On top of a crane's grab, a shelf holds the plug box where the power cable comes down. We need the short support between grab and shelf, 30 a year.

Radii are from the grab's axis, heights from the underside of the grab's round top plate. That plate is 25 mm thick and ends at radius 565. The shelf's underside is at height 88; the shelf reaches from radius 555 to 880 and is 300 mm wide. A sheet cover rises from the top plate inside radius 550 and must lift off. Under the shelf, the cable's lead passes down at radius 730.

The box weighs 16 kg. The cable hangs at radius 730 and can pull upward with 1.5 kN before its drum slips. Knocks from refuse are normal.

The cover takes the top plate's upper face and the lead needs the space further out, which leaves the plate's rim. I stand a piece of rectangular tube against that rim and weld it there, from radius 565 to 605, with the shelf on its upper end.

The tube is 80 × 40 × 4 mm, its wide side along the rim for a long seam. The cable's pull acts 145 mm from the tube's middle: 1.5 kN × 145 mm = 0.22 kN·m, which is about 20 MPa across the narrow side. The rest is reserve for knocks. S355 is the steel of the plates it joins.

It is sawn square at both ends to 88 mm and has no holes. The shelf closes the top; the bottom stays open, so water drains out.

CAD program (CadQuery, mm):

```python
"""Plug post.

The origin is the middle of the tube's lower end, at radius 585 and level with the underside of the top plate.
x runs along the rim, y along the radius, z up.
"""

import cadquery as cq

ARM = 80  # wide side of the plug post
COLUMN_TOP = 3560
PLUG_Z = 3660
SHELF_T = 12

w, h, wall, length = ARM, 40, 4, PLUG_Z - COLUMN_TOP - SHELF_T

bore = (
    cq.Workplane("XY")
    .rect(w - 2 * wall, h - 2 * wall)
    .extrude(length)
    .edges("|Z")
    .fillet(wall)
)
piece = (
    cq.Workplane("XY")
    .rect(w, h)
    .extrude(length)
    .edges("|Z")
    .fillet(2 * wall)
    .cut(bore)
)

result = piece
```
